Background: a table-top vehicle is assembled from blocks on a 15 mm grid. In several places a row of blocks must hang from, or stand on, units that carry short rails instead of studs. This flat connector joins the two.

Requirements:
- Lower side: grooved blocks on the 15 mm grid. Their grooves run along this part or across it, and are 4 mm round with a 3 mm mouth, at least 3.2 mm deep.
- Upper side: rails or studs with a 4.08 mm head, 3 mm high, which slide in along the part's length.
- Both long edges must accept the same studs, since a cover plate hangs there.
- The gap between upper and lower neighbours is 5 mm.
- Load: a row of blocks and sensors, under 100 g in all, hangs from four of these parts. Pupils pull at it when they rebuild.
- Need: 6,000 a year.

The gap fixes the thickness at 5 mm, and three grooves have to share it. The body is 30 x 15 mm, two grid steps long, with two square studs 15 mm apart below.

One groove runs along the top. It is 3.2 mm deep and leaves a 1.8 mm floor above the studs. A groove in each long edge sits at mid-height. At its widest it leaves only 0.5 mm of skin above and below, so I use PA6, which is tough enough to flex there without cracking. Between top and edge grooves 2.3 mm remains.

The load hangs on the heads of studs and rails, so the grooves' form takes it and not the grip.

The part is injection moulded. The halves part through the studs, and two slides meet along the length to form all three grooves.

The part in CadQuery (millimetres):

```python
"""Rail block."""

import math
import cadquery as cq

GRID = 15
HALF = GRID / 2
THIN = 5
GROOVE, MOUTH, GROOVE_MID = 4, 3, 2.1
FLAT_DEPTH = 3.2  # the shallow groove of thin blocks and cases
STUD_H, NECK = 3, 2.9
GRIP = 0.08  # a stud is this much wider than its groove; both are gauged to 0.02
TONGUE_L = 5
LEAD_IN, LEAD_L = 0.3, 0.6  # the ends of the grooves are flared
X, Y, Z = cq.Vector(1, 0, 0), cq.Vector(0, 1, 0), cq.Vector(0, 0, 1)


def frame(at, z, y):
    """The workplane whose origin is at, with its z and y axes along the given ways."""
    return cq.Workplane(cq.Plane(origin=at, xDir=y.cross(z), normal=z))


def slab(start, along, into, length, depth):
    """The room for a groove or tongue, from the face down to its depth."""
    return frame(start, along, into).center(0, depth / 2).rect(GRID, depth).extrude(length)


def keyhole(place, d, neck, low=0):
    """The section of grooves and studs, from the face at y = 0 inward."""
    shoulder = GROOVE_MID - math.sqrt((d / 2) ** 2 - (neck / 2) ** 2)
    return (
        place.moveTo(-neck / 2, low)
        .lineTo(neck / 2, low)
        .lineTo(neck / 2, shoulder)
        .threePointArc((0, GROOVE_MID + d / 2), (-neck / 2, shoulder))
        .close()
    )


def lead_in(end, along, into, depth=FLAT_DEPTH):
    """The flare at a groove's end."""
    return (
        keyhole(frame(end, along, into), GROOVE + 2 * LEAD_IN, MOUTH + 2 * LEAD_IN, low=-1)
        .extrude(LEAD_L + 0.1, taper=math.degrees(math.atan(LEAD_IN / LEAD_L)))
        .intersect(slab(end, along, into, GRID, depth))
    )


def groove(start, along, into, length, depth=FLAT_DEPTH):
    """What a groove takes away: it runs from start along the face, and reaches into the piece."""
    return (
        keyhole(frame(start, along, into), GROOVE, MOUTH)
        .extrude(length)
        .intersect(slab(start, along, into, length, depth))
    )


def tongue(middle, along, out, length=TONGUE_L):
    """A short rail that grips in a groove."""
    start = middle - along * (length / 2)
    return (
        keyhole(frame(start, along, out), GROOVE + GRIP, NECK)
        .extrude(length)
        .intersect(slab(start, along, out, length, STUD_H))
    )


def stud(at, out):
    """The square stud, which enters a groove either way."""
    return tongue(at, X, out).intersect(tongue(at, Y, out))


rail = cq.Workplane("XY").box(2 * GRID, GRID, THIN, centered=(True, True, False))

rail = rail.cut(groove(cq.Vector(-GRID, 0, THIN), X, -Z, 2 * GRID))
for side in (-1, 1):
    rail = rail.cut(lead_in(cq.Vector(side * GRID, 0, THIN), X * -side, -Z))
    rail = rail.cut(groove(cq.Vector(-GRID, side * HALF, THIN / 2), X, Y * -side, 2 * GRID))

for x in (-HALF, HALF):
    rail = rail.union(stud(cq.Vector(x, 0, 0), -Z))

result = rail
```
